- The user turns this to open and shut a washing machine's drain.
- Datum: the level plinth under it, z = 0, on the shaft's axis. The plinth is about 45 mm across.
- Shaft: 9 mm in diameter with a flat, 7.2 mm across, slightly tapered. The part to grip runs from z = 0.3 to 13.3.
- A splash collar, 15 mm inside and 19 mm outside, rises round the shaft to z = 5.
- The next control's axis is 71 mm away.
- Turn: 195° between stops. The valve pulls with up to 25 N on a crank of 6.5 mm.
- It must show which way it points, and stay on without tools or screws.
- Wet, soapy hands.
- 200,000 a year.

The torque is 25 N × 6.5 mm = 0.16 N m, which is little, but soapy fingers need something to hold. So a bar-shaped grip, 40 mm long, stands on a 50 mm skirt, 22 mm high in all. That leaves room for fingers beside the next control. One end of the grip is narrower and has a mark in its top, so it points.

The knob is a 2 mm ABS shell with a hub in the middle. The hub, 13 mm across at its foot, goes down inside the splash collar, and the skirt covers the collar from outside. Water has to run up and over to reach the shaft.

The socket is 13 mm deep, with a flat and the shaft's own taper. Three crush ribs opposite the flat stand 0.14 mm into the shaft and press it against the flat. They take up the moulding tolerance, so the knob stays on without a screw and has no play.

The model, in CadQuery:

```python
"""Drain knob. z = 0 is its underside, which stands 0.3 above the plinth, the brief's datum."""

import math
import cadquery as cq

KNOB_CRUSH = 0.14  # how far crush ribs stand into what they grip, a side
KNOB_D = 50
KNOB_SEAT = 13
CRANK_SHAFT_D = 9
CRANK_FLAT = 7.2


def tan(angle):
    return math.tan(math.radians(angle))


def polar(radius, angle, centre=(0, 0)):
    return centre[0] + radius * math.cos(math.radians(angle)), centre[1] + radius * math.sin(math.radians(angle))


def peg(d, z0, z1, at=(0, 0), angle=0):
    """A round boss or hole, d across at z0, narrowing by the draft toward z1."""
    return (
        cq.Workplane("XZ")
        .polyline([(0, z0), (d / 2, z0), (d / 2 - abs(z1 - z0) * tan(angle), z1), (0, z1)])
        .close()
        .revolve(360, (0, 0, 0), (0, 1, 0))
        .translate((at[0], at[1], 0))
    )


def flatted(d, across, z0, z1, angle=0):
    """A shaft or bore with a flat on +x, narrowing by the draft toward z1."""
    reach = across - d / 2
    prism = (
        cq.Workplane("XY", origin=((reach - d) / 2, 0, z0))
        .rect(reach + d, 2 * d)
        .extrude(z1 - z0, taper=angle)
    )
    return peg(d, z0, z1, angle=angle).intersect(prism)


def knob_form(inset):
    skirt = peg(KNOB_D - 2 * inset, -inset, 9 - inset, angle=5).faces(">Z").edges().fillet(2.5 - inset)
    corners = [(20 - inset, inset - 9.5), (20 - inset, 9.5 - inset), (inset - 20, 12.5 - inset), (inset - 20, inset - 12.5)]
    outline = cq.Sketch().polygon(corners + corners[:1]).vertices().fillet(6.5 - inset).reset()
    grip = (
        cq.Workplane("XY", origin=(0, 0, 4))
        .placeSketch(outline)
        .extrude(18 - inset, taper=4)
        .faces(">Z")
        .edges()
        .fillet(3 - inset)
    )
    return skirt.union(grip)


d = CRANK_SHAFT_D
flat = CRANK_FLAT

knob = (
    knob_form(0)
    .cut(knob_form(2))
    .union(peg(d + 4.4, 21, 0, angle=0.6))
    .cut(flatted(d + 0.2, flat + 0.1, 0, KNOB_SEAT, angle=0.5))
    .cut(peg(d - 2.2, KNOB_SEAT, 19.8, ((flat - d) / 2, 0), 1))
    .cut(cq.Workplane("XY", origin=(12, 0, 21.5)).box(8, 1.2, 1.5, centered=(True, True, False)))
)
for a in (115, 180, 245):
    knob = knob.union(peg(1.4, KNOB_SEAT, 2, polar(d / 2 - KNOB_SEAT * tan(0.5) - KNOB_CRUSH + 0.7, a), 0.5))

result = knob
```
